Sixty times a year, a lift mast needs a cross member that joins its two fixed channels and carries the lower edge of a control cabinet. Take the channels' front faces as datum. Their flanges are 55 mm wide, with outer edges 400 mm from the middle. A moving mast passes 8 mm behind the datum. The cabinet's back lies 20 mm in front of it and has 11 mm holes 300 mm to each side, 1,060 mm above the floor; its sheet starts at 990. Off-centre loads push a channel outward with about 1.6 kN, 65 mm behind the datum, and the cabinet weighs about 80 kg on four such fixings.

The moving mast leaves no room between the channels, so the tie lies across their front faces. It is a flat S355 plate, 784 x 80 mm. Its 20 mm thickness fills the gap to the cabinet's back exactly, so the cabinet needs no spacers.

Each end stops 8 mm short of the channel's outer edge. That leaves a step for a fillet weld, with 47 mm of overlap on the flange.

Two M10 threads at 300 mm take the cabinet. They are tapped after welding, and the plate's full thickness serves as thread. At a threaded hole, 1.6 kN over 70 x 20 mm is about 1 MPa. The push acts 75 mm behind the plate's middle, so it also bends the plate by up to 120 N m, which adds about 26 MPa there. S355 of this thickness yields at 345 MPa; the 80 mm height is there to keep the channels square.

The model, in build123d:

```python
"""Lower tie, drawn lying flat: x runs from the mast's middle, y is the height above the floor, and z runs from the channels' front faces toward the cabinet."""

from build123d import *

CUT = Mode.SUBTRACT
OUTER_X = 400
TIE_T = 20
LOWER_TIE = (1020, 1100)
CABINET_LOW = 990
CABINET_TOP = 1645
CABINET_Z = (CABINET_LOW + CABINET_TOP) / 2
CABINET_BOLTS = [(x, z) for x in (-300, 300) for z in (1060, 1590)]


def block(x0, x1, y0, y1, z0, z1, radius=0, mode=Mode.ADD):
    with BuildSketch(Plane.XY.offset(z0)) as plan:
        with Locations(((x0 + x1) / 2, (y0 + y1) / 2)):
            RectangleRounded(abs(x1 - x0), abs(y1 - y0), radius) if radius else Rectangle(abs(x1 - x0), abs(y1 - y0))
    extrude(plan.sketch, z1 - z0, mode=mode)


def rounds(d, z0, z1, spots=((0, 0),), mode=Mode.ADD):
    """Cylinders along z."""
    with Locations(*[(x, y, (z0 + z1) / 2) for x, y in spots]):
        Cylinder(d / 2, abs(z1 - z0), mode=mode)


with BuildPart() as tie:
    block(-OUTER_X + 8, OUTER_X - 8, *LOWER_TIE, 0, TIE_T, 6)
    rounds(10, 0, TIE_T, [spot for spot in CABINET_BOLTS if spot[1] < CABINET_Z], CUT)

result = tie.part
```
